Where a service hatch interrupts the sealing ledge round a robot's floor, this piece bridges the gap of 469 mm and closes the part of the hatch's opening that lies above the floor. Heights are from the floor's top, distances from the robot's middle plane: a foam strip lies from 456 to 464 mm and is to be pressed down to 3 mm, the steel hatch frame's back face stands at 475 mm, and the body is lowered past a tube whose side is at 450 mm. On the left the frame's opening ends at 22 mm and its metal at 38; on the right at 0 and 16. Only foam pressure and road spray act on it, and 300 are needed a year.

Two jobs meet at one corner: a flat face for the foam, and a wall over the opening. An angle does both with one bend. It is 1.5 mm DC01, laser cut and bent, since it carries next to nothing and is welded to a thin steel frame.

The flat leg runs from 456 to 475 mm. It covers the whole width of the foam and stays 6 mm clear of the tube as the body comes down. Its underside lies at 3 mm, which sets the squeeze.

The upright leg lies against the frame's back and ends 31.75 mm above the floor. On the left, where the opening reaches 22 mm, that leaves nearly 10 mm of lap to weld. On the right the two lie flat on each other from 6 to 13 mm, between their bends. One shape therefore serves both sides, turned half round. Its length is 467 mm, since the gap's full 469 would leave no play to bring it in between the ledges on either side. Seam sealant closes the 1 mm at each end.

The part in CadQuery (millimetres):

```python
"""Hatch ledge. Carries the ledge on behind a hatch, and shuts the part of its opening that lies above the floor.

Drawn for the right side: y is the distance from the robot's middle plane, x = 0 the middle of the piece's length,
and z = 0 the middle of the flat leg's thickness, 3.75 above the floor's top."""

import cadquery as cq


def pair(half, middle=0):
    return middle - half, middle + half


WIDTH = 1010
SIDE = WIDTH / 2
SKIN_T = 1.5
LEDGE_Y = 456
HATCH_LEDGE_UP = 28
HATCH = (450, 340, 43)
HATCH_X = 18
REBATE_DEEP = 30
REBATE_ROOM = 7
END_PLAY = 1  # at each end, to the ledge beside it; closed with seam sealant

LEDGE_ENDS = pair(HATCH[0] / 2 + REBATE_ROOM + SKIN_T + 1, HATCH_X)

wall = SIDE - REBATE_DEEP - SKIN_T / 2
inside, outside = pair(SKIN_T / 2, wall)
bottom, top = pair(SKIN_T / 2)

# The bend's radius is SKIN_T inside and 2 * SKIN_T outside.
ledge = (
    cq.Workplane("YZ")
    .moveTo(LEDGE_Y, bottom)
    .lineTo(outside - 2 * SKIN_T, bottom)
    .tangentArcPoint((2 * SKIN_T, 2 * SKIN_T))
    .lineTo(outside, HATCH_LEDGE_UP)
    .lineTo(inside, HATCH_LEDGE_UP)
    .lineTo(inside, top + SKIN_T)
    .tangentArcPoint((-SKIN_T, -SKIN_T))
    .lineTo(LEDGE_Y, top)
    .close()
    .extrude((LEDGE_ENDS[1] - LEDGE_ENDS[0]) / 2 - END_PLAY, both=True)
)

result = ledge
```
